A robot's round head has a hole in its crown, through which a fitter reaches the screws that hold the head on. This part closes the hole and forms the character's peak. Datum: the hole's flat seat, on the vertical axis.

- Seat: a flat recess of 60.3 mm radius. The skin at its edge stands 2 mm above the seat.
- Hole: 96 mm across. Its wall ends in a square lower edge 21 mm below the seat.
- The peak rises 35 to 45 mm above the seat to a rounded point and runs smoothly into the skin.
- It goes on from above by hand, with no visible fastening. It is released from inside the head, where a hand can reach.
- White, indoors, 12 a year.

With access from inside and nothing allowed to show, snap fingers are the natural fastening. Sintered PA12 is tough enough to flex and prints the hollow peak and its fingers as one piece, which is then painted.

The outside is a chain of tangent curves, from a point 38 mm above the seat down to a 60 mm radius, where its edge stands 2 mm high, level with the skin. A spigot of 47.7 mm radius centres it in the hole with 0.3 mm of play.

Three fingers, 14 mm wide, reach down through the hole, and their barbs catch under its lower edge with 0.7 mm to spare. Each barb stands 0.6 mm beyond the hole's wall. Over 17.7 mm of free length and up to 3.5 mm of thickness, bending it in strains the root by 1.5 × 3.5 × 0.6 / 17.7² = 1.0%. To release the peak, the fingers are pressed inward.

The 0.7 mm under the edge is there for the printing. Sintered parts hold about ±0.3 mm, so the fingers and the hole's wall can together miss by 0.6 mm; with only 0.1 mm to spare, a barb might then stay in the hole and not catch. At worst 0.1 mm is left. The other way, the peak can be lifted by 1.3 mm at most, and its weight keeps it on the seat.

The part in OpenSCAD (millimetres):

```openscad
/*
Crown peak. Snaps in over the driver's way to the screws that hold the head on, and its three fingers are freed from inside.

z runs up from the head's centre; the hole's flat seat is at z = 162.
*/

$fn = 180;

PEAK_R = 60;
PEAK_SEAT_Z = 162;
PEAK_TIP = [15, 194.5, 200];
PEAK_FLANK = [40, 174];
PEAK_WALL = 2.5;
// The play under the hole's edge lets the barbs catch when both sintered parts are 0.3 out
CROWN_HOLE_R = 48;
CROWN_CATCH_Z = 141;
SNAP_T = 2.2;
SNAP_W = 14;
SNAP_BARB = 0.6;
SNAP_PLAY = 0.7;
ARC_STEPS = 24;

r = PEAK_TIP[0];
z = PEAK_TIP[1];
top = PEAK_TIP[2];
spigot = CROWN_HOLE_R - 0.3;
foot = PEAK_SEAT_Z - 4;
barb = CROWN_HOLE_R + SNAP_BARB;
catch = CROWN_CATCH_Z - SNAP_PLAY;

function heading(p, q) = atan2(q[1] - p[1], q[0] - p[0]);

// Direction in which an arc from p to q arrives when it leaves p at angle a
function end_tangent(p, q, a) = 2 * heading(p, q) - a;

// Points of the arc that leaves p at angle a and runs to q, without q itself
function tangent_arc(p, q, a) =
    let (turn = heading(p, q) - a, chord = norm(q - p))
    [for (i = [0 : ARC_STEPS - 1])
        let (t = turn * i / ARC_STEPS)
        p + chord * sin(t) / sin(turn) * [cos(a + t), sin(a + t)]];

module finger() {
    rotate_extrude(angle = SNAP_W / spigot * 180 / PI)
        polygon([
            [spigot - 0.3, foot + 2],
            [spigot, foot - 1],
            [spigot, catch],
            [barb, catch],
            [barb, catch - 0.9],
            [spigot - 0.6, catch - 4.4],
            [spigot - SNAP_T, catch - 4.4],
            [spigot - SNAP_T, catch],
            [spigot - PEAK_WALL - 1, foot],
            [spigot - PEAK_WALL - 1, foot + 1],
            [spigot - 1, foot + 4]
        ]);
}

module shell() {
    summit = [0, top];
    shoulder = [r, z];
    rim = [PEAK_R, PEAK_SEAT_Z + 2];
    slope_angle = end_tangent(summit, shoulder, 0);
    skirt_angle = end_tangent(shoulder, PEAK_FLANK, slope_angle);

    rotate_extrude()
        polygon(concat(
            tangent_arc(summit, shoulder, 0),
            tangent_arc(shoulder, PEAK_FLANK, slope_angle),
            tangent_arc(PEAK_FLANK, rim, skirt_angle),
            [
                rim,
                [PEAK_R, PEAK_SEAT_Z],
                [spigot, PEAK_SEAT_Z],
                [spigot, foot + 1],
                [spigot - 0.6, foot],
                [spigot - PEAK_WALL, foot],
                [spigot - PEAK_WALL, PEAK_SEAT_Z + 4],
                [r - 2, z - PEAK_WALL],
                [0, top - 1.5 * PEAK_WALL]
            ]
        ));
}

// A piece of its own, since the head with its peak is too tall for the printer
module peak() {
    union() {
        shell();
        for (i = [0 : 2])
            rotate([0, 0, 90 + i * 120])
                finger();
    }
}

peak();
```
